Design the main piece of a robot's forearm. It is bolted to a turning collar at the elbow and carries the drive of the wrist joint J5. Datum: the forearm's roll axis as x, from the elbow seam; z toward the drive side; mm.

- Collar: face at x 50 with a 36 × 3 spigot; four M5 holes, 58 apart along z and 42 along y, with threads behind them. Its flats lie at z ±46.
- J5 crosses at x 225. Its reducer's flange is 70 across, back face at z 38, with eight M3 holes on 64 and a 36 boss.
- The wrist tube, 75 across, swings ±120° about J5.
- J5 motor: 40 square, 58 long, belt driven, shaft 101.8 from J5, on a plate with M4 screws on 22 × 52.
- Circuit board: M3 on 58 × 30.
- A separate cheek with a bearing closes the far side; a cover goes over the belt.
- Peak loads: 82 N m bending, 54 N m twist.
- 40 a year.

The body is a box behind the wrist with one long cheek beside it. The box ends at x 177, and two scoops in its end let the wrist tube swing to ±120°. The cheek runs on to J5.

It is milled from solid 6061-T6. The box opens to the far side, so motor, plate and board all go in that way. A 6 mm web at z 38 to 44 carries reducer, motor plate and board on its inner face. The belt runs on its outer side, in an 8 mm pocket that the cover continues.

At the collar a 6 mm wall takes four M5 bolts. Bending in the worst direction puts 1.2 kN on one of them: 82 / 4 × √(1/0.021² + 1/0.029²) = 1,205 N. The bolts are laid into the open box, and their key reaches them through four 6 mm holes in its front end.

The cheek reaches back over the collar, but stands 0.5 mm clear of its flat. Only the 36 mm bore on the spigot then centres the forearm.

CAD program (FreeCAD, mm):

```python
"""Forearm body."""

import math
import FreeCAD as App
import Part
from FreeCAD import Vector

FOREARM = 225  # J4 seam to J5
J5_RANGE = (-120, 120)
PITCH = {3: 0.5, 4: 0.7, 5: 0.8}
CLEARANCE = {3: 3.4, 4: 4.5, 5: 5.5}
DOWEL_D, DOWEL_L = 4, 12  # ISO 2338
LEAD_IN = 0.5
PRESS = 0.02  # off a reamed hole that holds a pin; the hole that slips over a dowel is as much over
DOWEL_TIGHT = DOWEL_D - PRESS
DOWEL_HOLE_L = DOWEL_L / 2 + 1
WALL = 3.5  # of the housings
WEB = 6  # wherever a bolt circle or a motor plate is screwed on
BOSS_R = 4.5  # round a thread in a wall
DEEP_R = 10.5
SHALLOW_R = 5.5
REDUCER_CIRCLE, REDUCER_HOLES, REDUCER_SCREW, REDUCER_PILOT_D = 64, 8, 3, 36
BELT_PITCH, MOTOR_TEETH = 3, 24
PITCH_LINE = 0.38  # above the pulley's tips
SLOT_TRAVEL = 5  # for the belt's tension
PLATE_SCREWS = (22, 52)
HALF = 46
COLLAR_R = 52
COLLAR_END = 50
COLLAR_PILOT_D = 36
COLLAR_BOLT_SPAN = (58, 42)
ACCESS_D = 6
FORE_ROUNDS = ((68, 52), (FOREARM, 47))  # x, radius
FORE_SCREWS = ((72, 46), (72, -46), (206, 41.5), (206, -41.5))
FORK, FORE_CHEEK = 38, 52  # inner and outer faces of its cheeks
LIP_GAP = 0.5  # the lips of both cheeks stand clear of the collar's flats, so that the pilot alone centres the forearm
FORK_ROOT, SCOOP_R, SCOOP_SHIFT = 177, 36, 4
FORE_ROOM = ((56, -60), (139, -60), (171, -4), (171, 4), (139, 60), (56, 60))
FORE_CHEEK_SCREWS, FORE_DOWEL = ((58, 44), (58, -44), (168, 41), (168, -41)), (112, 45)
J5_CENTRES = 101.8
FORE_BOARD = (81, 0)
BUS_HOLES = (58, 30)
X, Z = Vector(1, 0, 0), Vector(0, 0, 1)


def polar(radius, angle):
    return radius * math.cos(math.radians(angle)), radius * math.sin(math.radians(angle))


def bolt_circle(diameter, count):
    """Evenly spaced points, half a step off the X axis."""
    step = 360 / count
    return [polar(diameter / 2, step / 2 + k * step) for k in range(count)]


def corners(length, width):
    return [(x * length / 2, y * width / 2) for x, y in ((1, 1), (-1, 1), (-1, -1), (1, -1))]


def at_height(points, z, centre=(0, 0)):
    return [Vector(centre[0] + x, centre[1] + y, z) for x, y in points]


def outline(inset=0):
    """Arcs on the rounds, joined by their common tangents."""
    (ax, ra), (bx, rb) = [(x, r - inset) for x, r in FORE_ROUNDS]
    cos = (ra - rb) / (bx - ax)
    sin = math.sqrt(1 - cos ** 2)
    a_top, a_bottom = Vector(ax + ra * cos, ra * sin, 0), Vector(ax + ra * cos, -ra * sin, 0)
    b_top, b_bottom = Vector(bx + rb * cos, rb * sin, 0), Vector(bx + rb * cos, -rb * sin, 0)
    return Part.Face(Part.Wire([
        Part.LineSegment(a_bottom, b_bottom).toShape(),
        Part.Arc(b_bottom, Vector(bx + rb, 0, 0), b_top).toShape(),
        Part.LineSegment(b_top, a_top).toShape(),
        Part.Arc(a_top, Vector(ax - ra, 0, 0), a_bottom).toShape(),
    ]))


def forearm_slice(start, end, inset=0):
    strip = Part.makePlane(end - start, 4 * COLLAR_R, Vector(start, -2 * COLLAR_R, 0))
    return outline(inset).common(strip).Faces[0]


def pocket(path, radius, lands, land_r):
    """What a cutter clears when its centre sweeps an area but keeps off the lands round the screws."""
    for x, y in lands:
        land = Part.Circle(Vector(x, y, 0), Z, land_r + radius).toShape()
        path = path.cut(Part.Face(Part.Wire(land)))
    wire = path.Faces[0].OuterWire.makeOffset2D(radius).Wires[0]
    return Part.Face(wire)


def forearm_room():
    points = [Vector(x, y, 0) for x, y in FORE_ROOM]
    room = Part.Face(Part.makePolygon(points + points[:1])).makeOffset2D(-DEEP_R)
    path = outline(WALL + DEEP_R).common(room)
    return pocket(path, DEEP_R, (*FORE_CHEEK_SCREWS, FORE_DOWEL), BOSS_R)


def layer(face, low, high):
    return face.translated(Vector(0, 0, low)).extrude(Vector(0, 0, high - low))


def bore(places, diameter, depth, direction):
    return [Part.makeCylinder(diameter / 2, depth, place, direction) for place in places]


def tapped(places, size, depth, direction):
    """Blind threads, with their core holes."""
    return bore(places, size, depth, direction) + bore(places, size - PITCH[size], depth + 3 * PITCH[size], direction)


body = layer(outline(), HALF + LIP_GAP, FORE_CHEEK)
body = body.fuse(layer(forearm_slice(COLLAR_END, 2 * FOREARM), FORK, HALF + LIP_GAP))
body = body.fuse(layer(forearm_slice(COLLAR_END, FORK_ROOT), -HALF, FORK))
body = body.removeSplitter()

for angle in J5_RANGE:  # room for the wrist tube at the ends of J5
    along = Vector(*polar(1, angle), 0)
    shift = Vector(*polar(math.copysign(SCOOP_SHIFT, angle), angle + 90), 0)
    body = body.cut(Part.makeCylinder(SCOOP_R, FOREARM / 2, Vector(FOREARM, 0, 0) + shift, along))

body = body.cut(layer(forearm_room(), -HALF, FORK))
shallow_path = forearm_slice(COLLAR_END + WALL + SHALLOW_R, 2 * FOREARM, WALL + SHALLOW_R)
body = body.cut(layer(pocket(shallow_path, SHALLOW_R, FORE_SCREWS, BOSS_R), FORK + WEB, FORE_CHEEK))

# the near cheek's holes for its reducer, its motor plate and its bus board
reducer = (FOREARM, 0)
plate = (FOREARM - J5_CENTRES, 0)
tip_radius = BELT_PITCH * MOTOR_TEETH / math.tau - PITCH_LINE
flange_radius = tip_radius + BELT_PITCH / 2 + 0.2
holes = bore(at_height([(0, 0)], FORK, reducer), REDUCER_PILOT_D, WEB, Z)
holes += bore(at_height(bolt_circle(REDUCER_CIRCLE, REDUCER_HOLES), FORK, reducer), REDUCER_SCREW, WEB, Z)
holes += bore(at_height([(0, 0)], FORK, plate), round(2 * flange_radius + SLOT_TRAVEL + 1), WEB, Z)
holes += bore(at_height(corners(*PLATE_SCREWS), FORK, plate), 4, WEB, Z)
holes += bore(at_height(corners(BUS_HOLES[1], BUS_HOLES[0]), FORK, FORE_BOARD), 3, WEB, Z)

# the collar's pilot with its lead-in, its bolts and the access to them
back = Vector(COLLAR_END, 0, 0)
collar_bolts = [Vector(0, y, z) for z, y in corners(*COLLAR_BOLT_SPAN)]
holes += bore([back], COLLAR_PILOT_D, WEB, X)
holes.append(Part.makeCone(COLLAR_PILOT_D / 2 + LEAD_IN, COLLAR_PILOT_D / 2 - LEAD_IN, 2 * LEAD_IN, back, X))
holes += bore([back + bolt for bolt in collar_bolts], CLEARANCE[5], WEB, X)
access = Vector(FORE_ROOM[1][0], 0, 0)
holes += bore([access + bolt for bolt in collar_bolts], ACCESS_D, FORK_ROOT - FORE_ROOM[1][0], X)

holes += tapped(at_height(FORE_SCREWS, FORE_CHEEK), 3, 8, -Z)
holes += tapped(at_height(FORE_CHEEK_SCREWS, -HALF), 3, 9, Z)
holes += bore(at_height([FORE_DOWEL], -HALF), DOWEL_TIGHT, DOWEL_HOLE_L, Z)

for hole in holes:
    body = body.cut(hole)

result = body.removeSplitter()
Part.show(result)
```
